This hollow shaft drives a robot joint's gear. Positions run from the housing's output end, in mm.

- The output's hub, which turns slowly, ends at 3.3.
- Locating bearing, bore 35: 8 to 15, held by a 1.2 circlip on its output side.
- Wave generator, bore 38, pressed on, with a 3 × 3 × 8 key: 20 to 33.
- Lip seal on diameter 45: 44 to 48.
- Motor rotor, bore 43, bonded: 66 to 92.
- Floating bearing, bore 35: 103 to 110.
- Brake rings, bore about 32, from 113.5; their 2.8 wide tabs reach in to radius 14.4.
- Ring nut M32 × 1: 122.5 to 128.5, adjustable.
- Encoder ring, bore 30, bonded: 129 to 131.

A 22 mm tube runs through the middle at another speed and must not touch. Torque reaches 4.8 N m, thrust about 210 N both ways, speed 2020 rpm. We make 8,000 a year.

Everything has to slide on from one end or the other, so the shaft is thickest at the seal's 45 mm land and steps down both ways. The land's ends also stop the wave generator and the rotor. Toward the output only its press fit holds the generator: the seat is 0.02 mm over on the radius, which grips with several kN against a thrust of 210 N.

The 25 mm bore leaves 1.5 mm around the inner tube. Strength is no issue: even counting only the 1.75 mm wall under the brake slot, 4.8 N m gives 2.6 MPa in shear.

The seal's lip runs at 4.8 m/s, so the surface must be hard and smooth. I use 42CrMo4, turned from hollow bar, hardened under the seal and ground there, on both journals and on the generator's seat.

A groove 0.5 mm deep holds the circlip; with the shoulder behind the bearing it takes thrust both ways. The rotor and encoder seats are 0.03 mm under on the radius for adhesive. One 3 mm slot runs out through the end, so the brake's tabs slide straight in.

The part in CadQuery (millimetres):

```python
"""Large motor shaft."""

import cadquery as cq

LEAD_IN = 0.5
BOND = 0.03  # adhesive gap, a side
BEARING_W = 7
PILOT = 2
SNAP_T = 1.2
SNAP_GROOVE = 1.3
SNAP_DEPTH = 0.5
KEY_W = 3
KEY_L = 8
KEY_SEAT = 1.8
DECK_T = 6
HUB_H = 4
STAR_T = 2
SHIM_T = 0.8
LINING_T = 1.2
WAVE_H = 3
LOCK_H = 6
CODE_T = 2
LOCK_PITCH = 1
LOCK_PLAY = 0.5

gear_at = 6  # face of the output ring
wave_at = 20
wave_w = 13
stack = 26
end_turns = 9
deck = 109  # top of the rear wall
journal_r = 17.5
nose = 4.2  # shaft beyond its locating bearing
land_r = 22.5  # under the shaft seal
bore_r = 12.5  # hollow shaft
brake_r = 16  # under the brake stack

wave_r, yoke_r = journal_r + 1.5, land_r - 1
slot_r = (brake_r + bore_r) / 2
front_at = gear_at + PILOT
nose_at = front_at - nose
rear_at = deck - DECK_T
stack_at = rear_at - 2 - end_turns - stack
brake_at = deck + HUB_H + 0.5
star_at = brake_at + SHIM_T + LINING_T
lock_at = star_at + STAR_T + LINING_T + SHIM_T + WAVE_H
code_at = lock_at + LOCK_H + LOCK_PLAY
code_r, shaft_end = brake_r - 1, code_at + CODE_T

journal, wave = journal_r + 0.005, wave_r + 0.02
yoke, spigot = yoke_r - BOND, code_r - BOND
groove, root = front_at - SNAP_T, journal_r - SNAP_DEPTH
wave_end, stack_end = wave_at + wave_w, stack_at + stack + 1
tip = 0.6 * LOCK_PITCH

shaft = (
    cq.Workplane("XZ")
    .moveTo(bore_r + 0.3, nose_at)
    .lineTo(journal - 0.3, nose_at)
    .lineTo(journal, nose_at + 0.3)
    .lineTo(journal, groove)
    .lineTo(root, groove)
    .lineTo(root, groove + SNAP_GROOVE)
    .lineTo(journal, groove + SNAP_GROOVE)
    .lineTo(journal, front_at + BEARING_W)
    .lineTo(wave - 0.3, front_at + BEARING_W)
    .lineTo(wave, front_at + BEARING_W + 0.3)
    .lineTo(wave, wave_end - 0.6)
    .tangentArcPoint((0.6, 0.6))
    .lineTo(land_r - 0.3, wave_end)
    .lineTo(land_r, wave_end + 0.3)
    .lineTo(land_r, stack_at - LEAD_IN)
    .lineTo(land_r - LEAD_IN, stack_at)
    .lineTo(yoke, stack_at)
    .lineTo(yoke, stack_end - LEAD_IN)
    .lineTo(yoke - LEAD_IN, stack_end)
    .lineTo(wave_r + 0.6, stack_end)
    .tangentArcPoint((-0.6, 0.6))
    .lineTo(wave_r, rear_at)
    .lineTo(journal, rear_at)
    .lineTo(journal, brake_at - 0.3)
    .lineTo(journal - 0.3, brake_at)
    .lineTo(brake_r, brake_at)
    .lineTo(brake_r, code_at - tip)
    .lineTo(brake_r - tip, code_at)
    .lineTo(spigot, code_at)
    .lineTo(spigot, shaft_end - 0.3)
    .lineTo(spigot - 0.3, shaft_end)
    .lineTo(bore_r + 0.3, shaft_end)
    .lineTo(bore_r, shaft_end - 0.3)
    .lineTo(bore_r, nose_at + 0.3)
    .close()
    .revolve(360, (0, 0, 0), (0, 1, 0))
)

keyway = (
    cq.Workplane("YZ", origin=(wave_r - KEY_SEAT, 0, wave_at + wave_w / 2))
    .slot2D(KEY_L, KEY_W, 90)
    .extrude(KEY_W)
)

# drives the brake's spacers
brake_slot = (
    cq.Workplane("YZ", origin=(slot_r, 0, (brake_at + shaft_end) / 2))
    .slot2D(shaft_end - brake_at + KEY_W, KEY_W, 90)
    .extrude(2 * KEY_W)
)

result = shaft.cut(keyway).cut(brake_slot)
```
